- Carries a mower's small driven front wheel from one side, under a steered spindle.
- Datum: where the wheel's axis crosses the spindle's; z outward along the axle, y up.
- Wheel: 112 across, z −35 to 35. Its hub is open inboard, with 23.6 mm radius free inside.
- Wheel bearing: 40 × 52 × 7 at z −37 to −30. The motor's shaft locates the hub, so the bearing's inner ring must float.
- Gearmotor: 32 × 75 long, face at z 21, pilot 18, four M3 on radius 12.5 at 45°. A 4 mm lead, which ends in a plug 11 mm across, leaves its tail and goes up the spindle's 13 mm bore.
- Spindle flange: 39 across, at y 66, four M4 on radius 15.6 at 45°.
- A blade guard passes 71 mm from the spindle's axis.
- Load: 250 N up at the wheel.
- Mud and hosing.

Bearing seat, motor pilot and spindle face must sit true to each other on an offset arm, so it is die-cast in A380 and only those places and the holes are machined. Sharp inside corners can tear as the metal cools and start cracks under load, so the casting has a radius of 1 mm where the top arm and the sleeve meet the leg, round the leg's floor and at the roots of the cover's screw bosses. To leave room for these radii, the top arm is 31.6 mm wide on a leg of 34 mm, and the bosses are only 6 mm across.

A sleeve reaches into the hub and holds the motor behind a 3 mm end wall. The bearing's 40 mm seat is on its outside, 1 mm longer than the ring at each end, so the ring can slide.

Inboard of the tyre stands a hollow leg, open at the back, with walls that grow from 2.5 mm at the rim to 3.5 mm at the root. It ends at z −60, which leaves room for a thin cover as the arm turns past the guard.

The top arm passes 3 mm above the tyre. It is most loaded where it meets the leg: 250 N × 39 mm = 9.8 Nm on a section modulus of about 310 mm³, or 32 MPa.

The lead lies in an open groove, 5.2 mm wide, so it can be laid in before the spindle is screwed on. Water leaves by a 5 mm drain in the foot.

The model, in FreeCAD:

```python
"""Wheel arm."""

import math
import FreeCAD as App
import Part
from FreeCAD import Vector

WALL = 3
CLEAR = {2.9: 3.3, 3: 3.4, 3.5: 4, 4: 4.5, 4.2: 4.7, 5: 5.5}
LEG_Z, ARM_TOP, ARM_END, ARM_SEAT_Z = (-60, -39.5), (59, 66), 24, (-37, -30)
HUB_MOTOR = (32, 75)
HUB_MOTOR_SCREW_R = 12.5
BEARING_FLOAT = 1
ROOT_R = 1  # where arm, sleeve, walls and bosses meet the leg's front wall
ARM_COVER_SCREWS, ARM_HOLE = [(0, 30), (-8, 50)], (2.5, 48, -49)  # diameter, height and z of the breathers, one in each side of the leg
ARM_DRAIN = (5, -54)  # diameter and place of the drain in the leg's foot
SPINDLE_SCREW_R = 15.6
LEAD_GROOVE = (5.2, 4.5)


def polar(r, angle):
    return r * math.cos(math.radians(angle)), r * math.sin(math.radians(angle))


def ring_of(r, count, start=0):
    return [polar(r, start + 360 * k / count) for k in range(count)]


def slope(angle):
    return math.tan(math.radians(angle))


def both(half):
    """A whole outline from the corners of its half at positive x."""
    return [*half, *[(-c[0], *c[1:]) for c in reversed(half) if c[0]]]


def oblong(x0, x1, y0, y1, r=0):
    return [(x1, y0, r), (x1, y1, r), (x0, y1, r), (x0, y0, r)]


def outline(corners, inset=0, z=0):
    """A closed wire through counter-clockwise corners (x, y, radius), its sides moved in by inset."""
    points = [Vector(c[0], c[1], z) for c in corners]
    turns = []
    for k, (corner, point) in enumerate(zip(corners, points)):
        a = (point - points[k - 1]).normalize()
        b = (points[(k + 1) % len(points)] - point).normalize()
        point = point + Vector(-a.y - b.y, a.x + b.x, 0) * (inset / (1 + a.dot(b)))
        if not corner[2]:
            turns.append([point])
            continue
        angle = math.atan2(a.cross(b).z, a.dot(b))
        r = corner[2] - inset * math.copysign(1, angle)
        reach = r * math.tan(abs(angle) / 2)
        middle = point + (b - a).normalize() * (r * (1 / math.cos(angle / 2) - 1))
        turns.append([point - a * reach, middle, point + b * reach])
    edges = []
    for turn, following in zip(turns, turns[1:] + turns[:1]):
        if len(turn) == 3:
            edges.append(Part.Arc(*turn).toShape())
        edges.append(Part.makeLine(turn[-1], following[0]))
    return Part.Wire(edges)


def prism(corners, z0, z1, draft, inset=0):
    """The outline raised from z0 to z1, narrowing by the draft as it goes."""
    return Part.makeLoft([outline(corners, inset, z0), outline(corners, inset + abs(z1 - z0) * slope(draft), z1)], True, True)


def spun(corners):
    """A section (r, z) turned about z."""
    points = [Vector(r, 0, z) for r, z in corners]
    return Part.Face(Part.makePolygon(points + points[:1])).revolve(Vector(0, 0, 0), Vector(0, 0, 1), 360)


def peg(d, root, tip, draft=0):
    """A round boss or hole of diameter d at its tip, which widens by the draft toward its root."""
    axis = tip - root
    length = axis.Length
    if draft:
        return Part.makeCone(d / 2 + length * slope(draft), d / 2, length, root, axis)
    return Part.makeCylinder(d / 2, length, root, axis)


WHEEL_BEARING = (40, 52, 7)
LEG_PLAN = both([(23, -23, 22.5), (23, 12, 30), (17, 34, 30), (17, 72, 5)])

(back, face), (under, top), (low, high) = LEG_Z, ARM_TOP, ARM_SEAT_Z
seat, shoulder, (wide, deep) = WHEEL_BEARING[0] / 2 - 0.01, low - BEARING_FLOAT, LEAD_GROOVE

# the leg's hollow, round the cover's bosses
room = prism(LEG_PLAN, back, face - 3.5, 2, WALL)
room = room.cut([peg(6, Vector(x, y, face), Vector(x, y, back - 1), 1) for x, y in ARM_COVER_SCREWS])
room = room.makeFillet(ROOT_R, max(room.Faces, key=lambda f: f.CenterOfMass.z).Edges)

leg = prism(LEG_PLAN, face, back, 1.5)
sleeve = spun([(0, face - 1), (21.7, face - 1), (21.6, shoulder), (seat, shoulder), (seat, high + BEARING_FLOAT),
               (19.7, high + 2), (18.9, ARM_END), (0, ARM_END)])
top_arm = prism(oblong(-15.8, 15.8, under - 0.55, top + 0.75, 1.5), face - 1, 18.5, 0.52)  # the leg is wider, which leaves room for the radius at the root
arm = leg.fuse([sleeve, top_arm]).removeSplitter()

# roots of the sleeve and the top arm
roots = [e for f in arm.Faces if abs(f.CenterOfMass.z - face) < 0.01
         for w in f.Wires if not w.isSame(f.OuterWire) for e in w.Edges]
arm = arm.makeFillet(ROOT_R, roots)

arm = arm.cut([
    room,
    peg(HUB_MOTOR[0] + 0.5, Vector(0, 0, face - 4), Vector(0, 0, ARM_END - WALL), 1.2),
    prism(oblong(-wide / 2, wide / 2, top - deep, top + 9), face - 4, 19, -0.52, 0.05),
    prism(oblong(-wide / 2, wide / 2, top, top + 9), face - 4, back - 1, -1.5, 0.05),
]).removeSplitter()

arm = arm.cut(Part.makeBox(40, 2, 50, Vector(-20, top, -25)))

holes = [peg(18.1, Vector(0, 0, ARM_END - 4), Vector(0, 0, ARM_END))]
holes += [peg(CLEAR[3], Vector(x, y, ARM_END - 4), Vector(x, y, ARM_END)) for x, y in ring_of(HUB_MOTOR_SCREW_R, 4, 45)]
for x, y in ARM_COVER_SCREWS:
    holes.append(peg(3, Vector(x, y, back), Vector(x, y, back + 7)))
    holes.append(peg(2.5, Vector(x, y, back), Vector(x, y, back + 9)))
holes += [peg(4, Vector(x, top, z), Vector(x, under - 1, z)) for x, z in ring_of(SPINDLE_SCREW_R, 4, 45)]
holes += [peg(ARM_HOLE[0], Vector(side * 12, *ARM_HOLE[1:]), Vector(side * 20, *ARM_HOLE[1:])) for side in (1, -1)]
foot = LEG_PLAN[0][1]
holes.append(peg(ARM_DRAIN[0], Vector(0, foot + 2 * WALL, ARM_DRAIN[1]), Vector(0, foot, ARM_DRAIN[1])))
arm = arm.cut(holes).removeSplitter()

result = arm
Part.show(result)
```
